- Holds a satellite antenna's mast above an arm tube of a drone, and a whip antenna below it.
- Datum: the tube's axis where the mast crosses it; x outward along the tube, z up.
- Tube: carbon, 40 mm, with an 8 mm hole straight through from top to bottom at x = 0 for both antenna leads (2 mm each).
- The arm's hinge begins at x = 9. The clamp can be slid on from that end before the hinge is fitted.
- Mast: aluminium tube 20 × 1.5 mm, foot at z = 26; the antenna's top is at z = 172.
- Whip: a 16 mm collar against z = -26, with a 7.9 mm stud that reaches 5 mm up.
- Load: a hand that catches the antenna's top with 20 N.
- Spray and vibration. 600 a year wanted.

One piece can grip the tube, carry both antennas and hide their leads, but its cross bores and clamp slit would need a costly mould. At 600 a year I print it in PA12.

It is a ring of 48 mm outside diameter with a 40.1 mm bore, 16 mm long, so it stops 1 mm short of the hinge. As it slides on from the end, one slit is enough: 2 mm wide, with ears for a single M4 screw.

A block 20 mm wide runs to 26 mm above and below the axis and gives both antennas a flat seat. On top a spigot of 16.7 mm enters the mast's 17 mm bore for 22 mm, with room for adhesive. An 8 mm way runs through everything, in line with the tube's holes, and also takes the whip's stud.

The 20 N act 146 mm above the spigot's foot: 2.9 N m on 433 mm³ is about 7 MPa, which printed nylon carries easily.

The part in CadQuery (millimetres):

```python
"""Mast clamp."""

import cadquery as cq

TUBE_SEAT = 40.1
M4_CLEAR = 4.5
MAST_D = 20
MAST_WALL = 1.5
MAST_Z = 26
MAST_CLAMP_D, MAST_CLAMP_L, MAST_SPIGOT_L, MAST_EAR_Y, COAX_HOLE = 48, 16, 22, 28.5, 6

half, spigot = MAST_CLAMP_L / 2, MAST_D - 2 * MAST_WALL - 0.3

clamp = (
    cq.Workplane("YZ")
    .circle(MAST_CLAMP_D / 2)
    .extrude(half, both=True)
    .union(cq.Workplane("XY").box(MAST_CLAMP_L, MAST_EAR_Y + 5, 12, centered=(True, False, True)))
    .union(cq.Workplane("XY").box(MAST_CLAMP_L, MAST_D, 2 * MAST_Z))
    .union(cq.Workplane("XY", origin=(0, 0, MAST_Z)).circle(spigot / 2).extrude(MAST_SPIGOT_L))
    .cut(cq.Workplane("YZ").circle(TUBE_SEAT / 2).extrude(half, both=True))
    .cut(cq.Workplane("XY").box(MAST_CLAMP_L, MAST_CLAMP_D, 2, centered=(True, False, True)))
    .cut(cq.Workplane("XY", origin=(0, MAST_EAR_Y, -6)).circle(M4_CLEAR / 2).extrude(12))
    .cut(
        cq.Workplane("XY", origin=(0, 0, -MAST_Z))
        .circle((COAX_HOLE + 2) / 2)
        .extrude(2 * MAST_Z + MAST_SPIGOT_L)
    )
)

result = clamp
```
